Background: a fitter needs to open a solenoid valve's pilot by hand. This pin does it by lifting the plunger sideways.

Heights are from the plunger's axis; the pin stands upright across it.
- The plunger's flat face is 1.0 mm from the pin's axis, and its rim reaches up to 4.25 mm. It must lift more than 0.25 and less than 0.6 mm.
- Both a 1 mm push, which springs back, and a quarter turn, which stays, must do this.
- Hole: 4.2 mm from the top at 13.5 down to 6.5, 4.1 mm to a spring ledge at 5.05, 3.3 mm on to 1.9.
- Spring: 4 mm outside, 3.75 mm long when fitted, up to 7 N.
- A fixed 1.5 mm cross pin at height 11.7, parallel to the plunger's axis and 2 mm off this part's axis, on the right as one looks toward the plunger, must hold the part in and limit both movements.
- Seal: O-ring 2.4 x 1, at up to 8 bar.
- Turned by screwdriver or coin.

A round cam of 3 mm reaches 1.5 mm from the axis, so it lifts the plunger 0.5 mm, inside the window asked for. At rest a flat 0.65 mm from the axis faces the plunger, 0.35 mm clear. A quarter turn brings the full round to bear, and as that is a dwell, the plunger cannot turn it back. Above the flat a 45 degree ramp does the same job when the pin is pushed.

The stem is 4.15 mm, with its shoulder at 8.8 for the spring. The O-ring groove has a 2.45 mm root, which squeezes the ring about 12%; that friction also holds the turn. A notch 2.5 mm high takes the 1.5 mm cross pin plus 1 mm of push, and its two flats stop the turn.

Free-cutting brass C360 suits bar turning, with the cam, flats and screwdriver slot milled. Nickel plating finishes it.

The slot is 1.8 mm wide, to take a coin as well as a screwdriver: a US dime is 1.35 mm thick and a euro cent 1.67 mm, so neither would enter a 1 mm slot. This still leaves nearly 1 mm of brass on each side at the top. The cable gland of the valve's plug hangs about 10 mm above the pin, too low for a coin on edge or a straight screwdriver, so the fitter switches off the coil's 220 V supply and takes the plug off before turning the pin.

CAD program (CadQuery, mm):

```python
"""Override. A push ramps the plunger onto the round of the cam; a quarter turn leaves it there. Two flats stop on the keeper pin."""

import cadquery as cq

OVERRIDE_BORE = 4.2
OVERRIDE_D = 4.15
OVERRIDE_TOP = 16
SLOT_W = 1.8  # takes a coin as well as a screwdriver
SLOT_DEPTH = 1
CAM_D = 3
CAM_FLAT = 0.65
CAM_FOOT = 3.2
CAM_TOP = 4.3
SHOULDER_Z = 8.8
PUSH = 1
KEEPER_D = 1.5
KEEPER_Z = 11.7
RING_GROOVE_W = 1.3  # for O-rings of 1 mm cord
STEM_RING_Z, STEM_GROOVE_D, STOP_Z, STOP_W, STOP_R = 9.85, 2.45, KEEPER_Z - KEEPER_D / 2, KEEPER_D + PUSH, 1.15


def turned(section):
    """A round shape from its half section, given as (diameter, z)."""
    points = [(d / 2, z) for d, z in section]
    return cq.Workplane("XZ").polyline(points).close().revolve(360, (0, 0, 0), (0, 1, 0))


def groove(d, root, z, width):
    """The four corners of a groove in a half section."""
    return [(d, z - width / 2), (root, z - width / 2), (root, z + width / 2), (d, z + width / 2)]


body = turned([(0, CAM_FOOT), (CAM_D, CAM_FOOT), (CAM_D, SHOULDER_Z), (OVERRIDE_D, SHOULDER_Z),
               *groove(OVERRIDE_D, STEM_GROOVE_D, STEM_RING_Z, RING_GROOVE_W),
               (OVERRIDE_D, OVERRIDE_TOP - 0.2), (OVERRIDE_D - 0.4, OVERRIDE_TOP), (0, OVERRIDE_TOP)])

cam_flat = (
    cq.Workplane("XZ")
    .polyline([(-CAM_FLAT, 0), (-CAM_FLAT, CAM_TOP), (-CAM_FLAT - 1, CAM_TOP + 1), (-CAM_FLAT - 1, 0)])
    .close()
    .extrude(CAM_D, both=True)
)

stop_core = (
    cq.Workplane("XY", origin=(STOP_R - OVERRIDE_D, STOP_R - OVERRIDE_D, STOP_Z))
    .rect(2 * OVERRIDE_D, 2 * OVERRIDE_D)
    .extrude(STOP_W)
    .edges("|Z")
    .fillet(STOP_R)
)
stop = (
    cq.Workplane("XY", origin=(0, 0, STOP_Z))
    .circle(OVERRIDE_BORE / 2)
    .extrude(STOP_W)
    .cut(stop_core)
)

slot = (
    cq.Workplane("XY", origin=(0, 0, OVERRIDE_TOP - SLOT_DEPTH))
    .box(SLOT_W, OVERRIDE_BORE, SLOT_DEPTH, centered=(True, True, False))
)

result = body.cut(cam_flat).cut(stop).cut(slot)
```
